A sliding door weighing 6.5 kg runs up and down in front of two hollow aluminium posts with 5 mm walls. At each end of its travel it lands on two rubber buffers, one on each post. Design the piece that holds one buffer.

The datum is the post's front face. The buffer is 15 mm in diameter, with an M4 stud 10 mm long. Its axis is parallel to the post, 18 mm in front of that face and 8 mm from the post's inner edge. At the top, the post's face goes on for only 25 mm behind the plane on which the buffer seats. A cover leaves 30 mm of depth in front of the post, and 20 mm of width is free. A slammed door pushes each buffer with up to 200 N along the post. We build 1,200 a year, four to a machine.

The push acts 18 mm off the post and tries to tip the piece backwards. So I make an L whose foot lies behind the buffer, where it can lean on the post. The foot reaches 25 mm back, as far as the post does at the top. One M5 screw stands 8 mm from its heel and sees 200 × 18/8 = 450 N, which is little for an M5.

The upright is 10 mm thick, the full length of the M4 stud, and 16 mm wide. At its root the stress is 200 × 11/(16 × 10²/6) = 8 MPa. The inner corner has a radius of 2.1 mm for a 4 mm cutter, and the screw's head just clears it.

The section is constant and could be extruded, but 1,200 pieces of 16 mm are only 19 m a year, too little for a die. It is milled from aluminium 6061, and its two holes, one of them tapped M4, are then made in a jig.

The model, in build123d:

```python
"""End stop, lying on the post: the post's front face is z = 0, and x runs back along the post from the plane on which the buffer seats."""

import math
from build123d import *

X, Y, Z = Vector(1, 0, 0), Vector(0, 1, 0), Vector(0, 0, 1)
ADD = Mode.ADD
CUT = Mode.SUBTRACT
STOP_W = 16
STOP_BASE = 7
STOP_T = 10
STOP_SCREW = 17
BUFFER_UP = 18
CLEARANCE = {1.6: 1.8, 2: 2.4, 2.5: 2.9, 3: 3.4, 4: 4.5, 5: 5.5, 6: 6.6, 8: 9}


def sketch_plane(axis, level):
    """Square to axis: its coordinates are (y, z), (x, z) or (x, y)."""
    return Plane.YZ.offset(level) if axis == X else Plane.XZ.offset(-level) if axis == Y else Plane.XY.offset(level)


def outline(points, plane=Plane.XY):
    """A sketch through corners (a, b), or (a, b, radius) where they are rounded."""
    corners = []
    for before, corner, after in zip([points[-1], *points], points, [*points[1:], points[0]]):
        p = Vector(*corner[:2])
        a, b = (Vector(*before[:2]) - p).normalized(), (Vector(*after[:2]) - p).normalized()
        radius, half = corner[2] if len(corner) > 2 else 0, math.radians(a.get_angle(b)) / 2
        run = radius / math.tan(half)
        corners.append((p + a * run, p + (a + b).normalized() * radius * (1 / math.sin(half) - 1), p + b * run) if radius else (p, p, p))
    edges = []
    for (start, middle, end), following in zip(corners, [*corners[1:], corners[0]]):
        if start != end:
            edges.append(Edge.make_three_point_arc(start, middle, end))
        if (following[0] - end).length > 1e-5:
            edges.append(Edge.make_line(end, following[0]))
    return facing_up(edges, plane)


def facing_up(edges, plane=Plane.XY):
    face = Face(Wire(edges))
    return plane * (face if face.normal_at().Z > 0 else -face)


def prism(axis, start, end, points, mode=ADD):
    """An outline extruded along axis."""
    add(Solid.extrude(outline(points, sketch_plane(axis, start)).face(), axis * (end - start)), mode=mode)


def rounds(points, way, d, length, mode=ADD):
    """A boss of diameter d from each point, along way."""
    add([Solid.make_cylinder(d / 2, length, Plane(origin=Vector(p), z_dir=way)) for p in points], mode=mode)


def holes(points, way, d, depth):
    rounds(points, way, d, depth, CUT)


with BuildPart() as stop:
    prism(Y, -STOP_W / 2, STOP_W / 2, [(0, 0), (STOP_SCREW + 8, 0), (STOP_SCREW + 8, STOP_BASE), (STOP_T, STOP_BASE, 2.1), (STOP_T, BUFFER_UP + 7, 1), (0, BUFFER_UP + 7, 1)])
    holes([(STOP_SCREW, 0, 0)], Z, CLEARANCE[5], STOP_BASE)
    holes([(0, 0, BUFFER_UP)], X, 4, STOP_T)

result = stop.part
```
